Six brackets a robot, 600 a year, hold the shelves of a shop robot between its two posts. The same piece should fit left and right. Datum: the centreline of the post's flat face, level with the underside of what rests on the bracket.

- The post has M5 threads at ±15 mm, 20 mm down, and 4 mm dowels at ±15 mm, 30 mm down.
- The shelf is screwed from above by two M5 at ±45 mm, 37.5 mm out from the post. Nobody can hold a nut underneath.
- A light line in the post begins 42 mm down and must stay visible.
- Goods stand below, so reach no further out than 55 mm.
- A shelf with 10 kg puts 50 N on each bracket, centred 51 mm behind the datum. The lowest pair also carries the screen, which hangs out in front: up to 120 N down at the front shelf screw.

An angle of 3 mm mild steel does the job: laser-cut, folded once, tumbled and powder-coated. It is symmetrical about the post's centreline, so one piece serves both sides.

The level flange is 112 mm long, which leaves 7.8 mm of metal beyond each nut's hole, and reaches 48.5 mm from the post. M5 clinch nuts pressed into 6.4 mm holes replace the nuts that nobody could hold. The ear against the post is 70 mm wide and ends 36 mm down, above the light. Its screws have 5.5 mm holes. The 4.2 mm dowel holes are masked from the powder, slip over their pins, and set the shelf's height before a screw is tight.

The lowest bracket decides the thickness. Its 120 N act 36 mm from the middle of the ear's sheet, which is weakest at its row of screws. If only half the ear's width carries them, less one 5.5 mm hole, the steel sees 4,320 N mm / 44.3 mm³ = 98 MPa, under half its yield.

The model, in FreeCAD:

```python
"""Shelf bracket, drawn on the right-hand post.

The origin is in the robot's middle: the post's face is at y = 195.5, its centreline at x = 0, and the flange's top at z = 0.
"""

import math
import FreeCAD as App
import Part
from FreeCAD import Vector

Y = Vector(0, 1, 0)
SIDES = (-1, 1)  # left, right; also front, rear


def corners(a, b, centre=(0, 0)):
    return [(centre[0] + i * a, centre[1] + k * b) for i in SIDES for k in SIDES]


CLEAR = {3: 3.4, 4: 4.5, 5: 5.5, 6: 6.6, 8: 9, 10: 10.5}
CLINCH_HOLE = {4: 5.4, 5: 6.4}
PLATE = 3
DOWEL_SLIP = 4.2
PLATE_BEND = 4  # inside radius in 3 mm sheet
UP_IN = 195.5
CORE_X = 35
CORE_SCREW = 15
SHELF_SCREWS = corners(45, 158, (CORE_X, 0))
BRACKET_W, BRACKET_H, BRACKET_DROP, DOWEL_DROP, BRACKET_IN = 70, 36, 20, 30, 147

EAR_ROOT = UP_IN - PLATE - PLATE_BEND


def ear(x):
    """A 3 mm plate, its top at z = 0, turned down against the right upright, with holes for two screws and two dowels."""
    left = x - BRACKET_W / 2
    bend_z = -PLATE - PLATE_BEND

    def point(y, z):
        return Vector(left, y, z)

    def on_bend(radius):
        """The middle of the bend's arc of that radius."""
        d = radius * math.sin(math.radians(45))
        return point(EAR_ROOT + d, bend_z + d)

    start = EAR_ROOT - 10
    inside = UP_IN - PLATE
    section = Part.Wire([
        Part.LineSegment(point(start, 0), point(EAR_ROOT, 0)).toShape(),
        Part.Arc(point(EAR_ROOT, 0), on_bend(PLATE_BEND + PLATE), point(UP_IN, bend_z)).toShape(),
        Part.LineSegment(point(UP_IN, bend_z), point(UP_IN, -BRACKET_H)).toShape(),
        Part.LineSegment(point(UP_IN, -BRACKET_H), point(inside, -BRACKET_H)).toShape(),
        Part.LineSegment(point(inside, -BRACKET_H), point(inside, bend_z)).toShape(),
        Part.Arc(point(inside, bend_z), on_bend(PLATE_BEND), point(EAR_ROOT, -PLATE)).toShape(),
        Part.LineSegment(point(EAR_ROOT, -PLATE), point(start, -PLATE)).toShape(),
        Part.LineSegment(point(start, -PLATE), point(start, 0)).toShape(),
    ])
    shape = Part.Face(section).extrude(Vector(BRACKET_W, 0, 0))
    for drop, d in ((BRACKET_DROP, CLEAR[5]), (DOWEL_DROP, DOWEL_SLIP)):
        for s in SIDES:
            at = Vector(x + s * CORE_SCREW, inside - 1, -drop)
            shape = shape.cut(Part.makeCylinder(d / 2, PLATE + 2, at, Y))
    return shape


BRACKET_NUTS = [(x - CORE_X, y) for x, y in SHELF_SCREWS if y > 0]

bracket = Part.makeBox(112, EAR_ROOT - 4 - BRACKET_IN, PLATE, Vector(-56, BRACKET_IN, -PLATE))
bracket = bracket.makeFillet(6, [e for e in bracket.Edges if abs(e.Length - PLATE) < 0.01])
for x, y in BRACKET_NUTS:
    bracket = bracket.cut(Part.makeCylinder(CLINCH_HOLE[5] / 2, PLATE + 2, Vector(x, y, -PLATE - 1)))
bracket = bracket.fuse(ear(0)).removeSplitter()

result = bracket
Part.show(result)
```
